Design the straight member of a robot's upper arm. It joins two aluminium end fittings and hides the cables that run between them.

Measure from the shoulder of the near fitting. The far fitting's shoulder is at 147 mm. From each shoulder a spigot of Ø59.76, 18 mm long, points inward, and is made for a 0.12 mm line of epoxy. Both fittings flare to Ø66 at the shoulder, and nothing should stand out beyond that. The spigots are hollow, and three 2.4 mm cables run through.

Peak bending is 70 Nm. The tool is 550 mm beyond the near shoulder, and this member may add no more than 0.5 mm of droop there. It must survive knocks in a van. One per arm, 100 arms a year.

The droop limit governs here, since strength is never in doubt. The spigots ask for a Ø60 bore, so the wall is the only real choice.

With a 2.5 mm wall the outside is Ø65, half a millimetre inside the flares all round. Under 70 Nm the tube bends by 70,000 × 147 / (69,000 × 240,000) = 0.0006 rad, or 0.3 mm at the tool. A 1.5 mm wall would give 0.52 mm and miss the limit. Stress is only 9.5 MPa, and the thicker wall also resists dents.

6061-T6 matches the fittings, so the glued joints don't work against each other as the arm warms. The tube is bought drawn, then faced to 147 mm on a lathe, which makes the ends square to the axis. A 0.4 mm chamfer inside each end leads the spigot in and keeps the edge from scraping off the adhesive.

The part in CadQuery (millimetres):

```python
"""Upper tube."""

import cadquery as cq

UPPER_LINK = 229
COLLAR_X = 50
FLARE_L = 10
LINK_R = 32.5
LINK_WALL = 2.5
LINK_COLLAR_T = 12

SPIGOT_R = LINK_R - LINK_WALL
ELBOW_END, LINK_FLANGE_L = COLLAR_X + FLARE_L, LINK_COLLAR_T + FLARE_L


def link_tube(link):
    length = link - ELBOW_END - LINK_FLANGE_L
    return (
        cq.Workplane("XY")
        .circle(LINK_R)
        .circle(SPIGOT_R)
        .extrude(length)
        .edges("%CIRCLE")
        .edges(cq.selectors.RadiusNthSelector(0))
        .chamfer(0.4)
    )


result = link_tube(UPPER_LINK)
```
